- Closes the top of the suction duct between a robot vacuum's filter and its fan, for good and airtight.
- Datum: floor under the robot's centre; x right, y forward, z up.
- Duct: ABS, open at the top, rim at z 75.8. Its outline is a belt round two circles of radius 4 at (±40, -73.25) and one of radius 24 at (-10, 12). The outside has drawn in by 0.3 at the rim, where the wall is 2.2 thick.
- The duct's rear wall has a port whose top edge is at z 72.5; keep it free.
- The robot's deck is above, its underside at z 79.
- Load: 2,400 Pa of suction inside, about 15 N in all.
- Number: 100,000 a year.

There are 3.2 mm between rim and deck, so the cover is a flat plate of 2.5 mm and keeps 0.6 mm of air above it, with 0.1 mm left for the weld. Suction pulls it onto the duct, away from the deck.

Taken as a strip across the widest 83 mm, the plate sees 2 MPa and sags about 0.5 mm. It needs no ribs.

It is moulded in ABS like the duct, so the two can be welded by ultrasound. That seals the whole rim in one stroke, without screws or a gasket. A flat plate on the flat rim would melt unevenly and might leak, so the plate's underside has a pointed bead that melts first (an energy director), 0.5 mm high and 1 mm wide, all round and 1.4 mm inside the nominal outline, over the middle of the rim. Its melt spreads over the 2.2 mm wall in a film of about 0.1 mm.

The plate's edge lies 0.3 mm inside the nominal outline, flush with the drafted duct. Underneath, a ridge 1.15 wide and 1.5 deep follows the inside of the wall with 0.15 mm of play and centres the cover for welding. It ends at z 74.3, above the port.

CAD program (FreeCAD, mm):

```python
"""Duct cover."""

import math
import FreeCAD as App
import Part
from FreeCAD import Vector

BIN_T = 2.5
PLAY = 0.3  # from the duct's nominal outline in to the plate's edge
FAN_AT = (-10, 12)
DUCT_TOP = 75.8
DUCT_NOSE_R = 24
DUCT_X = 44
BULKHEAD_Y = -77.6
BEAD_INSET, BEAD_W, BEAD_H, BEAD_FLANK = 1.4, 1, 0.5, 42  # the bead that melts into the duct's rim; its flanks lean by BEAD_FLANK and leave a tip 0.1 wide


def polar(r, angle, origin=(0, 0)):
    """The point at r from origin, angle degrees from +x."""
    return origin[0] + r * math.cos(math.radians(angle)), origin[1] + r * math.sin(math.radians(angle))


DUCT_Y = BULKHEAD_Y + 0.35


def belted(z, *circles):
    """The outline, at the height z, of a belt laid round circles (centre, radius), listed anticlockwise."""
    runs = []
    for (a, ra), (b, rb) in zip(circles, circles[1:] + circles[:1]):
        normal = math.degrees(math.atan2(b[1] - a[1], b[0] - a[0]) - math.acos((ra - rb) / math.dist(a, b)))
        runs.append((Vector(*polar(ra, normal, a), z), Vector(*polar(rb, normal, b), z), normal))
    edges = []
    for (centre, radius), (_, arrive, before), (leave, end, after) in zip(circles, runs[-1:] + runs, runs):
        middle = Vector(*polar(radius, before + (after - before) % 360 / 2, centre), z)
        edges.append(Part.Arc(arrive, middle, leave).toShape())
        edges.append(Part.LineSegment(leave, end).toShape())
    return Part.Wire(edges)


def duct_plan(inset, z):
    corner = DUCT_Y + 4
    return belted(z, ((DUCT_X - 4, corner), 4 - inset), (FAN_AT, DUCT_NOSE_R - inset), ((4 - DUCT_X, corner), 4 - inset))


def slab(inset, bottom, height):
    """The duct's plan, inset, extruded up from bottom."""
    return Part.Face(duct_plan(inset, bottom)).extrude(Vector(0, 0, height))


def tapered(top_inset, tip_inset):
    """The duct's plan over the height of the bead, from tip_inset at its tip to top_inset at DUCT_TOP."""
    return Part.makeLoft([duct_plan(tip_inset, DUCT_TOP - BEAD_H), duct_plan(top_inset, DUCT_TOP)], True, True)


plate = slab(PLAY, DUCT_TOP, BIN_T)
lip = slab(BIN_T + 0.15, DUCT_TOP - 1.5, 1.5).cut(slab(BIN_T + 1.3, DUCT_TOP - 1.5, 1.5))

lean = BEAD_H * math.tan(math.radians(BEAD_FLANK))
outer, inner = BEAD_INSET - BEAD_W / 2, BEAD_INSET + BEAD_W / 2
bead = tapered(outer, outer + lean).cut(tapered(inner, inner - lean))

cover = plate.multiFuse([lip, bead]).removeSplitter()

result = cover
Part.show(result)
```
